- Carries the right half of a quick-release dock, from which an exoskeleton and its wearer hang.
- Datum: the part's front edge, level with the lift arm's centreline; sizes in mm, rearward and up.
- Lift arm: 30 x 40 tube along the inner side. Two M8 screws come through its wall at 36 and 116 back, on the centreline.
- Above: a clamp body sits at height 49, with M6 screws at 46 and 135 back.
- Below: a latch hangs at height -20, with M5 screws at 10 and 25 back.
- Front: the exoskeleton's plate bears on the edge, from -20 to 25.
- Load: 650 N down, 163 ahead of the datum: half of a 1,000 N wearer and of an exoskeleton of about 300 N.
- The outer side is visible and wiped daily. 60 a year.

Threads have to enter this piece from the side, the top and the bottom, so it is a solid block: 6061-T6, milled in profile, then drilled and tapped in a jig.

The load tips it about its two M8 screws. From their middle the lever is 163 + 76 = 239 mm, so each takes 650 x 239 / 80 = 1,940 N, with its share of the weight on top. Both M8 threads are 14 mm long to suit.

The 20 mm thickness holds each of these threads and 2.5 mm of run-out for the tap, and still leaves 3.5 mm, or 1.5 mm at the drill's point, so both holes stay blind on the visible side. A through hole would be easier to tap, but would leave an open M8 thread on the side that is wiped daily, where dirt collects. The block is 178 mm long and 69 mm high, which sets the clamp and the latch at their given heights. The front edge stays straight, as the exoskeleton's plate bears there; the upper rear corner is rounded to 16 mm. It is powder coated, with the threads masked.

CAD program (build123d, mm):

```python
"""Right dock cheek."""

import math
from build123d import *

ARM_Z = 891
BACK_X = 520
DOCK_T, CHEEK_L, CHEEK_Z, CHEEK_SCREW_X = 20, 178, (871, 940), (556, 636)
CHEEK_THREAD = 14
VICE_SCREW_X = (566, 655)
LATCH_SCREW_X = (530, 545)
PITCH = {3: 0.5, 4: 0.7, 5: 0.8, 6: 1, 8: 1.25, 10: 1.5, 12: 1.75}  # ISO 261 coarse
CORE = {3: 2.5, 4: 3.3, 5: 4.2, 6: 5, 8: 6.8, 10: 8.5, 12: 10.2}
ADD = Mode.ADD
CUT = Mode.SUBTRACT


def facing(point, way, x_dir=None):
    return Location(Plane(origin=point, x_dir=x_dir, z_dir=way) if x_dir else Plane(origin=point, z_dir=way))


def spot(axis, level, uv):
    return {"X": (level, *uv), "Y": (uv[0], level, uv[1]), "Z": (*uv, level)}[axis]


def rods(d, span, at=((0, 0),), axis="Z", mode=ADD):
    with Locations(*[facing(spot(axis, sum(span) / 2, p), spot(axis, 1, (0, 0))) for p in at]):
        Cylinder(d / 2, abs(span[1] - span[0]), mode=mode)


def holes(d, span, at=((0, 0),), axis="Z"):
    rods(d, span, at, axis, CUT)


def tapped(d, span, at=((0, 0),), axis="Z"):
    """Blind threads from span[0] to span[1]; the tap drill goes two pitches further."""
    holes(d, span, at, axis)
    holes(CORE[d], (span[0], span[1] + math.copysign(2 * PITCH[d], span[1] - span[0])), at, axis)


def prism(sketch, span, axis="Z", mode=ADD):
    plane = {"X": Plane.YZ.offset(min(span)), "Y": Plane.XZ.offset(-max(span)), "Z": Plane.XY.offset(min(span))}[axis]
    extrude(plane * sketch, abs(span[1] - span[0]), dir=plane.z_dir, mode=mode)


def rounding(before, corner, after, r):
    """Start, middle and end of the arc that rounds a corner."""
    c = Vector(*corner[:2])
    a, b = (Vector(*before[:2]) - c).normalized(), (Vector(*after[:2]) - c).normalized()
    half = math.radians(a.get_angle(b)) / 2
    return c + a * r / math.tan(half), c + (a + b).normalized() * (r / math.sin(half) - r), c + b * r / math.tan(half)


def outline(corners):
    """A closed sketch through corners (u, v), or (u, v, radius) where they are rounded."""
    arcs = [rounding(corners[k - 1], c, corners[(k + 1) % len(corners)], c[2]) if len(c) > 2 else (Vector(*c),) for k, c in enumerate(corners)]
    with BuildSketch() as sketch:
        with BuildLine():
            for before, arc in zip(arcs[-1:] + arcs, arcs):
                if (before[-1] - arc[0]).length > 1e-6:
                    Line(before[-1], arc[0])
                if len(arc) > 1:
                    ThreePointArc(*arc)
        make_face()
    return sketch.sketch


def about(size):
    return -size / 2, size / 2


side = 1

with BuildPart() as p:
    low, high = (z - ARM_Z for z in CHEEK_Z)
    prism(outline([(0, low, 2), (CHEEK_L, low, 6), (CHEEK_L, high, 16), (0, high, 2)]), about(DOCK_T), "Y")
    tapped(8, (-side * DOCK_T / 2, side * (CHEEK_THREAD - DOCK_T / 2)), [(x - BACK_X, 0) for x in CHEEK_SCREW_X], "Y")
    tapped(6, (high, high - CHEEK_THREAD), [(x - BACK_X, 0) for x in VICE_SCREW_X])
    tapped(5, (low, low + 12), [(x - BACK_X, 0) for x in LATCH_SCREW_X])

result = p.part
```
